A drone's spray tank rests by its shoulders on two rails. This part stops it from lifting or shifting fore and aft, one at each end. The tank comes out for cleaning, so the part must be quick to remove with a hex key from below.

Datum: the line through two M4 nuts, 44 apart, in the plate that the part lies under.

- The plate reaches at least 7.5 mm toward the tank and 7.5 mm away from it.
- The tank's wall begins 15.5 to 18 mm from the datum, with a pocket 61.6 wide that ends at 30.8.
- The pocket's lower face is 3.5 to 4.0 below the plate's underside. Its mouth is rounded by 4 mm.
- At the rear end, where the tank's wall is 15.5 mm from the datum, the battery's face stands 9 mm behind the datum. The battery lifts out by hand.
- Load: a full tank of 22 kg thrown upward at 1 g, about 110 N on each part.
- Spills of crop chemicals. 400 a year.

A flat tongue under the plate is enough. When the tank lifts, the pocket's floor pushes the tongue up against the plate's edge. The two screws hold its back end with 110 × 22.5 / 7.5 = 330 N between them, little for M4.

The tongue reaches 30 mm from the screws. That leaves 0.8 mm to the pocket's end and puts at least 12 mm into the tank, well past the rounded mouth. At 60 mm wide it has 0.8 mm of play to each side. A thickness of 3 mm leaves 0.5 to 1 mm below it, so it slides in without prying. At the rear end the battery must be lifted out first: it stands 2.5 mm behind the part, and the tongue has to slide back 14.5 mm to leave the tank.

With 110 N at the tip and the plate's edge 22.5 mm away, the bending is 2.5 N·m. Over 90 mm³ that is 28 MPa, low for 6061. The part is laser-cut with 4 mm corner radii and two 4.5 mm holes, 6.5 mm from the back edge.

The part in CadQuery (millimetres):

```python
"""Tank keeper. It reaches along -x into a pocket of the tank, and holds it down and in place. Its screws stand on x = 0."""

import cadquery as cq

KEEPER = (36.5, 60, 3)
KEEPER_REACH = 30
KEEPER_SCREWS = 44
CLEAR = {2: 2.4, 3: 3.4, 4: 4.5, 5: 5.5, 6: 6.6}
SIDES = (1, -1)


def keeper_screws(x):
    return [(x, s * KEEPER_SCREWS / 2) for s in SIDES]


length, width, thick = KEEPER
keeper = (
    cq.Workplane("XY")
    .center(length / 2 - KEEPER_REACH, 0)
    .rect(length, width)
    .extrude(thick)
    .edges("|Z")
    .fillet(4)
)
keeper = keeper.cut(
    cq.Workplane("XY")
    .pushPoints(keeper_screws(0))
    .circle(CLEAR[4] / 2)
    .extrude(thick)
)

result = keeper
```
